A 140 g laser scanner looks out over a robot's tail and has to sit at the right height above a steel platform. Design the support; 100 a year, indoors, with only the robot's own vibration as load.

Measure from the scanner's vertical axis and the platform's top, with "out" pointing away from the robot. The scanner's base is 50 × 50 and must lie 26 up. It has four M3 threads in its underside, 36 × 36 apart, 7 deep. The platform has two M4 threads, 36 to each side and 4 inward of the axis. It ends 11 outward of the axis; beyond that there is free air.

Neighbours on the platform: a motor driver's edge 28 inward, and other units from 63 to one side and 70 to the other. The scanner is screwed to its support on the bench, before the pair goes into the robot.

The load is trivial, so the part mainly sets a height and gives access to screws. A small bridge does both: two side walls 4 thick, and a 3 mm top with its face at 26. The inside is open from front to back and below, so on the bench a key reaches all four M3 screws from underneath.

The walls are 50 long, like the scanner's base, and run 14 past the platform's edge, where nothing is in the way. The feet must stay on the steel, so they end 10 outward. Inward they end at 25, which leaves 3 to the motor driver.

Each foot is 4 thick and reaches 44 from the axis. Its M4 hole stands clear of the wall, and the screw can be driven from above with the scanner in place.

I print it in PA12. A hundred a year doesn't pay for a mould, and nylon powder needs no supports under the flat top.

CAD program (OpenSCAD, mm):

```openscad
// Rear scanner stand.

$fn = 96;

SIDES = [1, -1];  // left, right; or tail, nose
CLEAR_3 = 3.4;
CLEAR_4 = 4.5;
BRIDGE_T = 8;
CASTER_H = 95;
BRIDGE_Z = CASTER_H + BRIDGE_T;
SCANNER_Z = 129;
SCANNER = [50, 26, 70];
SCANNER_SCREWS = 36;
STAND_SCREWS = 72;
STAND_FOOT = 4;
STAND_TOP = 3;
eps = 0.01;

// A box centred on x and y that stands on z = 0.
module box(x, y, z) {
    translate([-x / 2, -y / 2, 0])
        cube([x, y, z]);
}

// A plain hole, down from z = 0.
module hole(d, depth) {
    translate([0, 0, -depth - eps])
        cylinder(d = d, h = depth + 2 * eps);
}

// A rectangle with round corners, from y0 to y1.
module span(width, y0, y1, r) {
    translate([-width / 2, y0])
        offset(r = r)
            offset(delta = -r)
                square([width, y1 - y0]);
}

// It stands on z = 0 under the scanner's axis, and +y points out of the robot.
module scanner_stand() {
    h = SCANNER_Z - BRIDGE_Z;
    w = SCANNER[0];

    difference() {
        union() {
            linear_extrude(STAND_FOOT)
                span(STAND_SCREWS + 16, -w / 2, 10, 4);
            box(w + 6, w, h);
        }

        translate([0, 0, -eps])
            box(w - 2, w + 2 * eps, h - STAND_TOP + eps);

        for (i = SIDES)
            translate([i * STAND_SCREWS / 2, -STAND_FOOT, STAND_FOOT])
                hole(CLEAR_4, STAND_FOOT);

        for (i = SIDES, j = SIDES)
            translate([i * SCANNER_SCREWS / 2, j * SCANNER_SCREWS / 2, h])
                hole(CLEAR_3, STAND_TOP);
    }
}

scanner_stand();
```
